The cutter housing of a chipper bolts to an engine's face, and the cutter's shaft runs in bearings on both. The housing must therefore sit concentric with the crankshaft. This part does the centring.

Neighbours, along the crankshaft axis from the housing's outer face:
- Housing plate: 6 mm thick, bored 40.00 mm.
- Spacer plate between housing and engine: 6 mm thick, hole 41.58 mm.
- Engine face beyond the spacer: recess 41.28 mm across, 4 mm deep.
- The 20 mm crankshaft turns through the middle at 3,600 rpm.

The part stays with the housing when that comes off the engine. Four M8 screws clamp the joint and carry the working loads. Need: 2,000 a year.

Concentricity depends on two diameters being true to each other, so both are turned in one chucking, from free-cutting steel 11SMnPb30, then blackened.

The housing end is 40.05 mm across, a 0.05 mm press fit in the 40.00 mm bore, so the ring stays with the housing. It is 5.5 mm long and ends inside the 6 mm plate. The engine end is 41.25 mm, a sliding fit with 0.03 mm play in the recess. The change in diameter makes a shoulder that seats on the housing's outer face.

The engine end is 9.5 mm long: 6 mm crosses the spacer and 3.5 mm enters the recess. The 0.5 mm left over keeps the ring from bottoming before the plates clamp. A 24 mm bore clears the crankshaft by 2 mm all round, and 0.5 mm chamfers lead both ends in.

The part in CadQuery (millimetres):

```python
"""Centring ring."""

import cadquery as cq

HEAVY = 6
PILOT_D, PILOT_DEEP = 41.28, 4  # recess round the shaft, SAE J609 flange A
RING_SEAT, RING_BORE, RING_TIGHT, RING_PLAY = 40, 24, 0.05, 0.03  # a ring centres the housing on the engine's pilot

seat = cq.Workplane("XY").circle((RING_SEAT + RING_TIGHT) / 2).extrude(HEAVY - 0.5)
pilot = cq.Workplane("XY").circle((PILOT_D - RING_PLAY) / 2).extrude(-(HEAVY + PILOT_DEEP - 0.5))

ring = (
    seat.union(pilot)
    .faces("<Z or >Z")
    .edges()
    .chamfer(0.5)
    .faces(">Z")
    .workplane(origin=(0, 0, 0))
    .hole(RING_BORE)
)

result = ring
```
